The leg of an underwater sled hangs from a 42 mm powder-coated rail and rocks about it through 12°. The leg's arm ends in a flat face through the rail's axis, 78 mm across and 90 mm along the rail, with a half-round hollow for the rail. This part closes the other half. The arm has two M6 threads square to that face, 30 mm to each side of the rail's axis and midway along the 90 mm. When a ski sticks in mud and the leg is wound up, the part is pulled off the arm with 500 N. Sand and sea water reach the joint, and nobody greases it. Make 40 a year.

This is a bearing and a strap in one, so I want a plastic that runs wet on the coating and is sound in every direction. Sintered PA12 does both, and needs neither mould nor supports.

The cap is half a ring, 90 mm long to match the arm. Its 43 mm bore leaves 0.5 mm all round for coating and grit. At 500 N the pressure is 500 / (43 × 90) = 0.13 MPa. The outside radius of 39 mm continues the arm's 78 mm width and gives a 17.5 mm wall; the outer edges are rounded by 12 mm.

The M6 holes are 6.6 mm. Each washer sits on a flat 12 mm above the joint, in a 13.5 mm pocket. The pockets take only 13.5 of the 90 mm length, so the wall on both sides of them carries the pull round the rail.

The model, in FreeCAD:

```python
"""Shoulder cap."""

import FreeCAD as App
import Part
from FreeCAD import Vector
from math import sqrt

Y = Vector(0, 1, 0)
Z = Vector(0, 0, 1)
ORIGIN = Vector(0, 0, 0)
CLEAR = {4: 4.5, 6: 6.6, 8: 9}
WASHER_SEAT = 13.5
TUBE_D = 42
RUNNING_BORE = TUBE_D + 1
EYE_SCREW = 30
EYE_SEAT = 12


def rod(at, along, d, length):
    return Part.makeCylinder(d / 2, length, at, along)


def about(size, middle=0):
    return middle - size / 2, middle + size / 2


def bolt_way(seat, out, m=6, wide=WASHER_SEAT, reach=90):
    """A clearance hole under a seat, and room for the head and washer above it."""
    return rod(seat, -out, CLEAR[m], reach).fuse(rod(seat, out, wide, reach))


EYE_DEEP, EYE_FROM, EYE_TO, EYE_CORNER = 78, 30, 120, 12

y, r = (EYE_TO - EYE_FROM) / 2, EYE_DEEP / 2
bore = RUNNING_BORE / 2
flat_x, flat_y = r - EYE_CORNER, y - EYE_CORNER  # centres of the corner arcs
mid = EYE_CORNER / sqrt(2)

profile = Part.Wire([
    Part.LineSegment(Vector(bore, -y, 0), Vector(flat_x, -y, 0)).toShape(),
    Part.Arc(Vector(flat_x, -y, 0), Vector(flat_x + mid, -flat_y - mid, 0), Vector(r, -flat_y, 0)).toShape(),
    Part.LineSegment(Vector(r, -flat_y, 0), Vector(r, flat_y, 0)).toShape(),
    Part.Arc(Vector(r, flat_y, 0), Vector(flat_x + mid, flat_y + mid, 0), Vector(flat_x, y, 0)).toShape(),
    Part.LineSegment(Vector(flat_x, y, 0), Vector(bore, y, 0)).toShape(),
    Part.LineSegment(Vector(bore, y, 0), Vector(bore, -y, 0)).toShape(),
])
piece = Part.Face(profile).revolve(ORIGIN, -Y, 180)
for x in about(2 * EYE_SCREW):
    piece = piece.cut(bolt_way(Vector(x, 0, EYE_SEAT), Z))

result = piece
Part.show(result)
```
